- Runs along a curved steel track in an artificial knee and takes the side force of an air shock's linkage.
- Track: a slot 22.25 mm wide in stainless steel of 55 HRC. The roller bears on one flank only.
- It turns on a flanged composite bush pressed into it: 14 mm outside, 12 mm long, with a 20 mm flange on the outer side and a bend under the flange.
- Room along the axis: 12 mm.
- Load: 2.8 kN at full stroke, 3.8 kN in a fast one. The shaft then bows, and tilts the roller by up to 0.008 rad.
- Exposed to sweat and snow, with no grease. 300 a year.

A plain cylinder would run on its edge as soon as the shaft tilts, and 3.8 kN on an edge would chip it or cut the track. So the tread is crowned with a 300 mm radius. At 0.008 rad the middle of the contact moves by 0.008 x 300 = 2.4 mm. At 3.8 kN the contact reaches about 2.9 mm to each side of that, so it ends 5.3 mm from the middle of the tread. That is only just inside the tread's end, at 6 - 0.4 = 5.6 mm.

The crown lowers the edges by only 0.05 mm and keeps the contact long. I estimate about 1750 MPa in a fast stroke, which calls for steel as hard as the track. That is stainless 420, hardened right through to 55 HRC.

The outside is 22 mm, which leaves 0.25 mm in the slot, and the width is the full 12 mm. With the 14 mm bore the wall is 4 mm thick. On the flange's side the bore has a 1 mm chamfer that clears the bush's bend; the other edges are broken by 0.4 mm. It is turned from bar, hardened, then ground inside and out, with the wheel dressed to the crown.

The model, in build123d:

```python
"""Roller."""

import math
from collections import namedtuple
from build123d import *

LEAD = 0.4  # breaks all edges but the bore's on the flange's side
ROLLER_D = 22
ROLLER_W = 12
CROWN_R = 300  # keeps the load off the rollers' edges while their shaft bows by up to 0.008 rad
JOURNAL_D = 12  # each roller turns on the shaft's own end, in a composite bush
BUSH_WALL = 1
Spacer = namedtuple("Spacer", "bore d length")
ROLLER_RING = Spacer(JOURNAL_D + 2 * BUSH_WALL, ROLLER_D, ROLLER_W)


def crown(z):
    """(radius, z) on a roller's tread."""
    return ROLLER_D / 2 - CROWN_R + math.sqrt(CROWN_R**2 - (z - ROLLER_W / 2) ** 2), z


bore, rim = ROLLER_RING.bore / 2, ROLLER_D / 2 - LEAD
with BuildPart() as roller:
    with BuildSketch(Plane.XZ):
        with BuildLine():
            tread = ThreePointArc(crown(LEAD), crown(ROLLER_W / 2), crown(ROLLER_W - LEAD))
            Polyline(tread @ 1, (rim, ROLLER_W), (bore + BUSH_WALL, ROLLER_W), (bore, ROLLER_W - BUSH_WALL), (bore, LEAD), (bore + LEAD, 0), (rim, 0), tread @ 0)
        make_face()
    revolve(axis=Axis.Z)

result = roller.part
```
